- Lower half of an outdoor junction box for 400 V: IP66, -25 to +60 C, sun, 750 C glow wire. 500,000 a year; tool slides draw straight only.
- Datum: centre of the back, z outward.
- Lid: 85 mm square, edge at z = 32.6. Its gasket's underside, z = 35.8, must be pressed in 1.2 mm along a line 39.4 mm from centre that passes 7.2 mm inboard of each fastener axis. An inner wall follows this line, 3.1 to 4.5 mm inboard of it, and hangs down to z = 29.
- Four fasteners at x, y = ±35.2: 8 mm shanks down to z = 7, two opposed lugs (radius 5.3, 40 degrees wide), tops at z = 15 once locked by 90 degrees clockwise. They start 1.2 mm higher, pull 38 N and stop at 1 N m. Lid fingers surround them to z = 24.6, radius 5.4.
- Two M20 x 1.5 glands a side: 24 mm hexagon, 23 mm washer.
- Two 10 mm cables through the back; soft seals are moulded on later.
- Wall screws: 4 mm, heads 8 x 3 mm.
- Terminal carrier on the floor: four 3 mm screws on a central 28 mm square, 6 mm engaged.

Cold, sun and a moulded-on seal point to a UV-stable PP impact copolymer, injection moulded; the grade must also pass the 750 C glow wire, which ordinary PP may not. Straight slides can't unscrew, so loose steel sleeves form the threads and are spun out afterwards. The wall is 3.5 mm; pads make it 4.5 mm at each entry, for three turns. Entries sit 31 mm apart, so that hexagons 27.7 mm over corners clear each other.

Each fastener and wall screw share a hollow tower outside the seal line. The screw head passes an 8.4 mm throat and presses the 2.6 mm floor onto the wall. Above it, two notches admit the lugs. Ramps then fall 3.1 mm to flat lands at z = 15, more than the 1.2 mm needed, so a tipped lid is still caught. The lands overlap the lugs by 1 mm.

The sealing rim rises to z = 37 and narrows from about 1.6 to 0.7 mm, to sink into the gasket with little force. Two 16 mm holes in the floor take the rear cables.

The part in CadQuery (millimetres):

```python
"""Base."""

import cadquery as cq
from math import atan, cos, degrees, radians, sin, sqrt, tan

SIDE = 85
CORNER_R = 7.3
CORNER = SIDE / 2 - CORNER_R  # x and y of each fastener's axis
LEDGE, SEAM, BORDER = 31.7, 0.9, 42  # the base's shoulder, the gap above it, the lid's flat top
DRAFT = 0.5
FLUTES, FLUTE_PITCH, FLUTE_R, FLUTE_DEPTH, FLUTE_BLEND = 8, 3.1, 1.2, 0.4, 0.9  # round each corner
FLOOR, FLOOR_R = 2.6, 0.5
RIB_T, RIB_REACH, RIB_TOP = 1.2, 2.2, 34  # one at the middle of each wall
BOSS_PITCH, BOSS_D, BOSS_H, BOSS_HOLE = 28, 6.5, 7, 2.4  # a terminal carrier's 3 mm screws engage 6 mm
THREAD_D, THREAD_PITCH, THREAD_PLAY = 20, 1.5, 0.1
ENTRY_PITCH, ENTRY_Z, ENTRY_DEPTH, MOUTH_D, MOUTH_ANGLE, GLAND_SEAT_D = 31, 17, 4.5, 20.4, 25, 23
PAD_D = 25
REAR_AT = 22
REAR_D = 16
REAR_LIP = 1.5
REAR_LIP_T = 1
FEED_AT, FEED_D = 6, 3  # the second shot enters through the floor and plugs this hole
SEAL_HALF, SEAL_CORNER_R, SEAL_BEND_R = 39.4, 7.2, 3
RIM_TIP, RIM_FOOT, RIM_NOSE = 0.7, 1.6, 0.3  # a narrow edge, so that the lid closes with about 40 N a corner
GASKET_T = 4.2
SQUEEZE = 1.2
LID_Z = LEDGE + SEAM
LID_H = BORDER - LID_Z
LID_WALL = 2
CEILING = LID_H - LID_WALL
GASKET_Z = LID_Z + CEILING - GASKET_T
RIM_TOP = GASKET_Z + SQUEEZE
CORE_D = 4.6
LUG_ARC = 40
TURN = 90
LAND_Z, LEAD_IN, RAMP_FROM, LAND_FROM = 15, 3.4, 20, 72  # angles from the notch
FUNNEL_Z, SHELF_Z, FUNNEL_TO, NOTCH_ARC = 19.5, 22.8, 66, 50
TOWER_BORE_R, POCKET_R, SHUT_OFF = 5.7, 5.75, 2
THROAT_D, SCREW_HOLE = 8.4, 4.5  # a 4 mm wall screw's head presses the floor straight onto the wall


def turned(angle):
    return cq.Location((0, 0, 0), (0, 0, 1), angle)


CORNERS = [turned(45 + 90 * k) * cq.Location((CORNER * sqrt(2), 0, 0)) for k in range(4)]
WALLS = [turned(90 * k) * cq.Location(cq.Plane.named("XZ", (0, -SIDE / 2, ENTRY_Z))) for k in range(4)]  # +z points out
ENTRIES = [wall * cq.Location((side * ENTRY_PITCH / 2, 0, 0)) for wall in WALLS for side in (-1, 1)]
PAD_FACE = cq.Location((0, 0, -ENTRY_DEPTH), (1, 0, 0), DRAFT)  # seen from an entry's mouth
PADS = [entry * PAD_FACE for entry in ENTRIES]


def lean(height, angle=DRAFT):
    return height * tan(radians(angle))


def copies(tool, spots):
    return cq.Workplane().newObject([tool.val().moved(spot) for spot in spots])


def half_turn(part):
    return part.rotate((0, 0, 0), (0, 0, 1), 180)


def drafted(outline, height, angle=DRAFT):
    """A block that rises or hangs from an outline at z = 0, and narrows away from it."""
    tip = outline.offset2D(-lean(abs(height), angle), "intersection")[0]
    return cq.Workplane(obj=cq.Solid.makeLoft([outline, tip.translate(cq.Vector(0, 0, height))]))


def seal_outline(out):
    """All that lies within the seal line, grown by out."""
    half, r = SEAL_HALF + out, SEAL_CORNER_R - out
    notch = CORNER - r
    points = [
        (c * x - s * y, s * x + c * y)
        for c, s in ((1, 0), (0, 1), (-1, 0), (0, -1))
        for x, y in ((half, notch), (notch, notch), (notch, half))
    ]
    inner = cq.selectors.BoxSelector((-CORNER, -CORNER, -1), (CORNER, CORNER, 1))
    middle = cq.selectors.BoxSelector((-CORNER - 1, -CORNER - 1, -1), (CORNER + 1, CORNER + 1, 1))
    return (
        cq.Sketch()
        .polygon(points + points[:1])
        .vertices(inner)
        .fillet(r)
        .reset()
        .vertices(cq.selectors.InverseSelector(middle))
        .fillet(SEAL_BEND_R + out)
        .reset()
        .wires()
        .val()
    )


def fluted_outline():
    spots = []
    for k in range(FLUTES):
        run = (k - (FLUTES - 1) / 2) * FLUTE_PITCH  # along the wall from the corner's middle
        turn = max(-45, min(45, degrees(run / CORNER_R)))
        spot = turned(turn) * cq.Location((CORNER_R + FLUTE_R - FLUTE_DEPTH, run - radians(turn) * CORNER_R, 0))
        spots += [corner * spot for corner in CORNERS]
    outline = (
        cq.Sketch()
        .rect(SIDE, SIDE)
        .vertices()
        .fillet(CORNER_R)
        .reset()
        .push(spots)
        .circle(FLUTE_R, mode="s")
        .reset()
        .wires()
        .val()
    )
    return outline.offset2D(-FLUTE_BLEND)[0].offset2D(FLUTE_BLEND)[0]


def wedge(start, arc, height, taper=DRAFT):
    """A block between two rays from a fastener's axis, narrowing upwards."""
    angles = [radians(start + k * arc / 2) for k in range(3)]
    rays = [(2 * CORNER_R * cos(a), 2 * CORNER_R * sin(a)) for a in angles]
    return cq.Workplane().polyline([(0, 0), *rays]).close().extrude(height, taper=taper)


def fan(*steps):
    """A block that winds clockwise from +y round a fastener's axis, through steps of (angle, bottom, top)."""
    near, far = CORE_D / 2, CORE_D / 2 + CORNER_R
    sections = []
    for angle, bottom, top in steps:
        x, y = sin(radians(angle)), cos(radians(angle))
        corners = [(near, bottom), (far, bottom), (far, top), (near, top)]
        sections.append(cq.Wire.makePolygon([cq.Vector(r * x, r * y, z) for r, z in corners], close=True))
    return cq.Workplane(obj=cq.Solid.makeLoft(sections, True))


def arch(d):
    """Round over an entry, and running down into the floor so that the core draws."""
    drop = ENTRY_Z - FLOOR / 2
    foot = d / 2 + lean(drop, 1)
    return (
        cq.Workplane()
        .moveTo(d / 2, 0)
        .threePointArc((0, d / 2), (-d / 2, 0))
        .lineTo(-foot, -drop)
        .lineTo(foot, -drop)
        .close()
    )


def room():
    """The hollow of the base, round its entry pads, wall ribs and floor bosses, with the second shot's feed hole."""
    hollow = (
        drafted(seal_outline(-RIM_TIP / 2), FLOOR - RIM_TOP)
        .translate((0, 0, RIM_TOP))
        .faces("<Z")
        .edges()
        .fillet(FLOOR_R)
    )
    pad = arch(PAD_D).extrude(ENTRY_DEPTH / 2)
    ribs = (
        cq.Workplane(origin=(0, 0, FLOOR))
        .polarArray(SEAL_HALF - RIM_TIP / 2, 0, 360, 4)
        .rect(2 * RIB_REACH, RIB_T + 2 * lean(RIB_TOP - FLOOR))
        .extrude(RIB_TOP - FLOOR, taper=DRAFT)
    )
    boss = cq.Solid.makeCone(BOSS_D / 2, BOSS_D / 2 - lean(BOSS_H), BOSS_H).cut(
        cq.Solid.makeCone(BOSS_HOLE / 2, BOSS_HOLE / 2 + lean(BOSS_H), BOSS_H)
    )
    bosses = (
        cq.Workplane(origin=(0, 0, FLOOR))
        .rarray(BOSS_PITCH, BOSS_PITCH, 2, 2)
        .eachpoint(lambda loc: boss.moved(loc), True)
    )
    feed = cq.Workplane().center(FEED_AT, 0).circle(FEED_D / 2).extrude(FLOOR)
    return hollow.cut(copies(pad, PADS)).cut(ribs).cut(bosses).union(feed)


def tower_from_above():
    """The tower's bore, with two funnelled shelves that leave the notches and the wall screw's throat."""
    shelf = fan(
        (RAMP_FROM, 0, FUNNEL_Z),
        (FUNNEL_TO, 0, SHELF_Z),
        (180 - FUNNEL_TO, 0, SHELF_Z),
        (180 - RAMP_FROM, 0, FUNNEL_Z),
    )
    throat = (
        cq.Workplane("YZ")
        .polyline([
            (0, 0),
            (THROAT_D / 2 - lean(FLOOR), 0),
            (THROAT_D / 2 + lean(SHELF_Z - FLOOR), SHELF_Z),
            (0, SHELF_Z),
        ])
        .close()
        .revolve(360, (0, 0, 0), (0, 1, 0))
    )
    # The two openings that pass a fastener's lugs
    notch = wedge(90 - NOTCH_ARC / 2, NOTCH_ARC, SHELF_Z).mirror("XY").translate((0, 0, SHELF_Z))
    shelves = shelf.union(half_turn(shelf)).cut(throat).cut(notch).cut(half_turn(notch))
    bore = cq.Solid.makeCone(TOWER_BORE_R - lean(LEDGE - FLOOR), TOWER_BORE_R, LEDGE - FLOOR, cq.Vector(0, 0, FLOOR))
    return cq.Workplane(obj=bore).cut(shelves)


def tower_from_below():
    """The screw hole, and two pockets that end in a stop, roofed by ramp and land."""
    top, r = LAND_Z + LEAD_IN, THROAT_D / 2 + lean(LAND_Z - FLOOR)
    start, stop = RAMP_FROM - degrees(lean(top, SHUT_OFF) / r), TURN + LUG_ARC / 2 + degrees(lean(LAND_Z) / r)
    height = top + 1
    inner = r - lean(top, SHUT_OFF)
    pocket = (
        cq.Workplane("YZ")
        .polyline([
            (inner, 0),
            (POCKET_R, 0),
            (POCKET_R - lean(height), height),
            (inner + lean(height, SHUT_OFF), height),
        ])
        .close()
        .revolve(360, (0, 0, 0), (0, 1, 0))
        .intersect(wedge(90 - stop, stop, height))
        .intersect(wedge(-TURN / 2, 1.5 * TURN - start, height, SHUT_OFF))  # the faces on which the two pins shut
        .intersect(
            fan(
                (0, 0, top),
                (RAMP_FROM, 0, top),
                ((RAMP_FROM + LAND_FROM) / 2, 0, top - LEAD_IN / 2),
                (LAND_FROM, 0, LAND_Z),
                (stop + 5, 0, LAND_Z),
            )
        )
    )
    return cq.Workplane().circle(SCREW_HOLE / 2).extrude(FLOOR).union(pocket).union(half_turn(pocket))


def entry_bore(play=THREAD_PLAY):
    """An entry from its countersunk mouth, at z = 0, to just beyond its pad."""
    major, depth = (THREAD_D + play) / 2, 5 / 16 * THREAD_PITCH / tan(radians(30))
    profile = [(major - depth, 0), (major, 5), (major, 7), (major - depth, 12), (major - depth, 16)]  # ISO 68-1, in sixteenths of a pitch
    rails = [
        cq.Wire.makeHelix(THREAD_PITCH, THREAD_PITCH, r, cq.Vector(0, 0, k / 16 * THREAD_PITCH)).Edges()[0]
        for r, k in profile
    ]
    turn = [cq.Face.makeRuledSurface(a, b) for a, b in zip(rails, rails[1:])]
    flanks = [face.moved(cq.Location((0, 0, -n * THREAD_PITCH))) for n in range(6) for face in turn]
    length = ENTRY_DEPTH + THREAD_PITCH / 4
    blank = cq.Solid.makeCylinder(GLAND_SEAT_D / 2, length, cq.Vector(0, 0, -length))
    core = max(blank.split(cq.Shell.makeShell(flanks)).Solids(), key=lambda s: s.Volume())
    mouth = lean(MOUTH_D / 2, MOUTH_ANGLE)
    return cq.Workplane(obj=core).union(
        cq.Workplane(obj=cq.Solid.makeCone(0, MOUTH_D / 2, mouth, cq.Vector(0, 0, -mouth)))
    )


def rear_holes():
    spots = [(0, REAR_AT), (0, -REAR_AT)]
    holes = cq.Workplane().pushPoints(spots).circle(REAR_D / 2).extrude(FLOOR)
    return holes.union(cq.Workplane().pushPoints(spots).circle(REAR_D / 2 + REAR_LIP).extrude(REAR_LIP_T))


def make_base():
    base = drafted(fluted_outline(), -LEDGE).translate((0, 0, LEDGE))
    # Sealing rim
    rim = drafted(
        seal_outline(RIM_FOOT - RIM_TIP / 2),
        RIM_TOP - LEDGE,
        degrees(atan((RIM_FOOT - RIM_TIP) / (RIM_TOP - LEDGE))),
    ).translate((0, 0, LEDGE))
    base = base.union(rim).cut(room()).faces(">Z").edges().fillet(RIM_NOSE)
    base = base.cut(copies(tower_from_above(), CORNERS)).cut(copies(tower_from_below(), CORNERS))
    # Threaded entries, each in a gland seat that stands square on the drafted wall
    seat = cq.Workplane().circle(GLAND_SEAT_D / 2).extrude(-ENTRY_DEPTH / 2)
    base = base.union(copies(seat, ENTRIES)).cut(copies(entry_bore(), ENTRIES))
    return base.cut(rear_holes())


result = make_base()
```
